- A fixed pointer that shows a fitter by eye when a robot's shoulder is at zero, before the encoder is set.
- Seen from the front, from the centre of its machined pad (44 × 18 mm): two M6 threads at x −5 and x 11, both at y 0.
- The shoulder axis is at x 38, y 172. At zero, a 3 mm dot on the arm's rim stands at x −5.5, y 43, and 38 mm in front of the pad.
- The pointer's tip should lie on the line from the axis through the dot, and the plate should stay on the pad.
- No load but a knock from a tool. Oil mist.
- One per robot, 300 a year.

The line from the axis through the dot crosses the pad's middle height at x = −20, so that is where the tip belongs. The dot turns at 136 mm from the axis, where 1 mm of misreading is about 0.4 degrees, good enough for a first setting.

The plate is 40 × 16 mm, which leaves 2 mm of pad at each end and 1 mm at each side. Its left end narrows over 8 mm to a sharp point; the other corners have a 2 mm radius. Two 6.6 mm holes, 16 mm apart, take the M6 screws and keep it from turning.

It is laser-cut from 2 mm S235, stiff enough when backed by the pad, and painted against rust.

The model, in FreeCAD:

```python
"""Zero plate."""

import FreeCAD as App
import Part
from FreeCAD import Vector

CLEAR = {3: 3.4, 4: 4.5, 5: 5.5, 6: 6.6, 8: 9, 10: 11, 12: 13.5, 16: 17.5, 20: 22}

ZERO_PLATE = (40, 16, 2)
ZERO_SCREWS = [(-5, 0), (11, 0)]


def make_zero_plate():
    length, width, t = ZERO_PLATE
    points = [
        Vector(-length / 2, 0, 0),
        Vector(8 - length / 2, -width / 2, 0),
        Vector(length / 2, -width / 2, 0),
        Vector(length / 2, width / 2, 0),
        Vector(8 - length / 2, width / 2, 0),
    ]
    plate = Part.Face(Part.makePolygon(points + points[:1])).extrude(Vector(0, 0, t))

    # every upright edge but the pointer's tip
    corners = [e for e in plate.Edges if e.BoundBox.ZLength > t / 2 and e.CenterOfMass.x > 1 - length / 2]
    plate = plate.makeFillet(2, corners)

    holes = [Part.makeCylinder(CLEAR[6] / 2, t + 2, Vector(x, y, -1)) for x, y in ZERO_SCREWS]
    return plate.cut(holes)


result = make_zero_plate()
Part.show(result)
```
